Cut pieces slide down under a shear to the operator at the front. This part is the left half of the slide's surface.

Datum: the front knee, a line along x. "Up" is measured from it along a 30° slope rising to the rear; "down" along the legs, which run back by 7.5° from the vertical. x = 0 is the machine's middle.

- Supports 3 below the surface: ribs at x = 0, -648 and -1296, 8 thick, from 290 to 520 up, and a cross tube from 520 to 640 up.
- The tube's rear face has M6 threads at x = -50.5, -650.5 and -1250.5, 23 below the surface.
- A front tube 3 behind the legs' line has M8 threads 36 down, at x = -100, -400, -700, -900, -1200 and -1500.
- Side wall at x = -1648. Inside it, from the knee to 56 up, a leg cover's flange stands at x = -1645; below the knee the cover's front begins there too. At the top, a bearing plate begins at x = -1570.
- Pieces weigh up to 56 kg and are up to 3.14 m wide.
- One fitter must be able to handle it.
- 60 a year.

A smooth surface without screw heads is what the pieces need, so all fixings move to the folded edges. The part is DC01 sheet, 3 mm thick, laser cut, folded twice and powder coated.

The slope is 643 mm long. At the top a 40 mm lip folds down behind the cross tube and takes three M6 screws. At the knee the sheet bends down the legs for 136 mm, where six 9 mm holes meet the M8 threads.

It is 1644 mm wide and weighs about 32 kg. The full width would be twice that. Even the half is 7 kg over the 25 kg that one person should lift at most, so one fitter can't handle it by hand: two must lift it in, or one with a hoist. The inner edge ends 0.25 mm from the middle, so from 290 mm up the joint between the halves lies on the central rib and the cross tube. Below that only the fold at the knee stiffens it.

Towards the wall 4 mm stays free, and 1 mm towards the leg cover's flange. The top lip is cut away beyond x = -1565 to clear the bearing plate, and the front skirt ends at x = -1632.

The model, in build123d:

```python
"""Left chute, drawn as the right one and mirrored.

x = 0 is the machine's middle, y runs to the rear and z up from the floor. The knee lies at y = -384.3, z = 160.7.
"""

from functools import cache
from build123d import *

PX = (1, 0, 0)
PZ = (0, 0, 1)
ORIGIN = (0, 0, 0)
CUT = Mode.SUBTRACT


def point(frame, x, y, z):
    return tuple((frame * Pos(x, y, z)).position)


def on(frame, y, z):
    """(y, z) of a place in a frame that is slanted about x."""
    return point(frame, 0, y, z)[1:]


def spaced(count, pitch):
    return [(k - (count - 1) / 2) * pitch for k in range(count)]


CLEAR = {3: 3.4, 4: 4.5, 5: 5.5, 6: 6.6, 8: 9, 10: 11, 12: 13.5}
FRONT_Y = -425
APRON_Z = 470
LEG_ANGLE = 7.5
CHUTE_ANGLE = 30
LEG = Pos(0, FRONT_Y, APRON_Z) * Rot(LEG_ANGLE, 0, 0)  # the front of the legs; its origin lies 312 above the knee, along them
KNEE = -312
CHUTE = Pos(0, *on(LEG, 0, KNEE)) * Rot(CHUTE_ANGLE, 0, 0)  # the chute's face, from its knee up
CHUTE_T = 3
CHUTE_TUBE_BACK = 640
CHUTE_LENGTH = CHUTE_TUBE_BACK + CHUTE_T
CHUTE_TUBE_W = 120
CHUTE_TUBE_H = 40
CHUTE_TUBE = (CHUTE_TUBE_BACK - CHUTE_TUBE_W / 2, -CHUTE_T - CHUTE_TUBE_H / 2)
INNER_X = 1570
GEAR_X = 1410
GEAR_W = 220
SHAFT_GUARD_L = GEAR_X - GEAR_W / 2
SHAFT_GUARD_X = spaced(2, SHAFT_GUARD_L + 1)
SHAFT_GUARD_HOLES = spaced(3, 600)
CHUTE_SCREW_X = [middle + x for middle in SHAFT_GUARD_X for x in SHAFT_GUARD_HOLES]
COVER_X = 1648
SKIRT_X = 1632
STOP_X = spaced(4, 800)
STOP_HOLES = [(x, 0, -348) for x in spaced(3, 300)]
STOP_SCREWS = [(centre + x, y, z) for centre in STOP_X for x, y, z in STOP_HOLES]


def at(place, way=PZ, across=None):
    """A place whose z points that way."""
    return Location(Plane(origin=place, x_dir=across, z_dir=way))


def row(places, way=PZ, across=None):
    return [at(place, way, across) for place in places]


def bar(x0, x1, y0, y1, z0, z1, mode=Mode.ADD, frame=Pos()):
    with Locations(frame * Pos((x0 + x1) / 2, (y0 + y1) / 2, (z0 + z1) / 2)):
        Box(abs(x1 - x0), abs(y1 - y0), abs(z1 - z0), mode=mode)


def boss(d, length, places=(ORIGIN,), way=PZ, mode=Mode.ADD):
    with Locations(*row(places, way)):
        Cylinder(d / 2, length, align=(Align.CENTER, Align.CENTER, Align.MIN), mode=mode)


def drill(d, depth, places=(ORIGIN,), way=PZ):
    boss(d, depth, places, way, CUT)


def outline(plane, corners):
    """A sketch through corners (u, v) or (u, v, radius)."""
    with BuildSketch(plane) as sketch:
        with BuildLine():
            Polyline(*[corner[:2] for corner in corners], close=True)
        make_face()
        for u, v, radius in (corner for corner in corners if len(corner) == 3):
            fillet(sketch.vertices().sort_by_distance((u, v, 0))[0], radius)
    return sketch.sketch


def along_x(corners, x0, x1, mode=Mode.ADD):
    extrude(outline(Plane.YZ.offset(x0), corners), x1 - x0, dir=PX, mode=mode)


def folded(path, t, r):
    """The section of a sheet that lies to the left of path, bent at its corners (u, v) with the inner radius r, or at (u, v, radius)."""
    path, inner = [Vector(*corner[:2]) for corner in path], [(*corner, r)[2] for corner in path]
    ways = [(b - a).normalized() for a, b in zip(path, path[1:])]
    near, far = [], []
    for corner, r, before, after in zip(path, inner, ways[:1] + ways, ways + ways[-1:]):
        other = corner + Vector(PZ).cross(before + after) * (t / (1 + before.dot(after)))
        radii = ((), ()) if before == after else ((r + t,), (r,)) if before.cross(after).Z > 0 else ((r,), (r + t,))
        near.append((corner.X, corner.Y, *radii[0]))
        far.append((other.X, other.Y, *radii[1]))
    return near + far[::-1]


@cache
def make_right_chute():
    with BuildPart() as p:
        along_x(folded([on(CHUTE, CHUTE_LENGTH, -40), on(CHUTE, CHUTE_LENGTH, 0), on(LEG, 0, KNEE), on(LEG, 0, -448)], CHUTE_T, CHUTE_T), 0.25, COVER_X - 4)
        bar(SKIRT_X, COVER_X, -5, 10, -460, KNEE - 3, CUT, LEG)
        bar(SKIRT_X, COVER_X, -5, 6, -10, 1, CUT, CHUTE)
        bar(INNER_X - 5, COVER_X, CHUTE_LENGTH - 9, CHUTE_LENGTH + 1, -45, 1, CUT, CHUTE)
        drill(CLEAR[8], CHUTE_T, [point(LEG, *hole) for hole in STOP_SCREWS if hole[0] > 0], Plane(LEG).y_dir)
        drill(CLEAR[6], CHUTE_T, [point(CHUTE, x, CHUTE_LENGTH - CHUTE_T, CHUTE_TUBE[1]) for x in CHUTE_SCREW_X if x > 0], Plane(CHUTE).y_dir)
    return p.part


piece = make_right_chute()

with BuildPart() as p:
    add(piece)
    mirror(about=Plane.YZ, mode=Mode.REPLACE)

result = p.part
```
